Inside a robot's forearm, two of these shafts carry the drive from motors at the elbow to gears near the wrist, at up to 5,930 rpm and 18 N·m. Each joins two end sleeves, turned to suit it and welded on, whose shoulders stand 842.4 mm apart and whose outer ends are held 954 mm apart. Room is tight: the shaft passes through a 52 mm opening, and a crossing shaft's surface lies 27 mm from its axis; 400 are needed a year.

The torque is small and the speed is high, so whirling sets the size. A tube of 45 × 1.5 mm has a radius of gyration of 15.4 mm. Held at its ends it whirls at (π/2) × 0.0154 × 5,170 / 0.954² = 137 Hz, about 8,200 rpm, well above the 5,930 it must run. A solid 25 mm bar would whirl near 3,350 and fail.

The 45 mm outside also fits the room, with 3.5 mm all round in the opening and 4.5 to the crossing shaft. At 18 N·m the thin wall carries only 4 N/mm² of shear.

Drawn S355 tube needs nothing but two square saw cuts, 842.4 mm apart, and it welds well to the sleeves. Thin tube is never quite straight, so the finished shaft is straightened and balanced after welding.

CAD program (build123d, mm):

```python
"""Long shaft."""

from functools import cache
from build123d import *

ARM_L = 1200
ON = (Align.CENTER, Align.CENTER, Align.MIN)


def disc(d, low, high, plane=Plane.XY, mode=Mode.ADD):
    with Locations(plane.offset(low)):
        Cylinder(d / 2, high - low, align=ON, mode=mode)


MOTOR_SPIGOT = 3
ARM_BACK = -205
ARM_END = 765
HOUSING_X = ARM_END - ARM_L - 25
HOUSING_WALL = 69
PINION_X = -348
PINION_SEAT = (PINION_X - HOUSING_X - HOUSING_WALL, PINION_X - HOUSING_X - 25)
PINION_STUB = PINION_SEAT[1] + 11
LONG_SHAFT_D, LONG_SHAFT_WALL, END_PLAY = 45, 1.5, 0.6
LONG_SHAFT_L = ARM_L + PINION_X - PINION_STUB - (ARM_BACK + MOTOR_SPIGOT + 1) - END_PLAY
SHAFT_SEAM = 56


@cache
def make_long_shaft():
    with BuildPart() as shaft:
        disc(LONG_SHAFT_D, SHAFT_SEAM, LONG_SHAFT_L - SHAFT_SEAM)
        disc(LONG_SHAFT_D - 2 * LONG_SHAFT_WALL, 0, LONG_SHAFT_L, mode=Mode.SUBTRACT)
    return shaft.part


result = make_long_shaft()
```
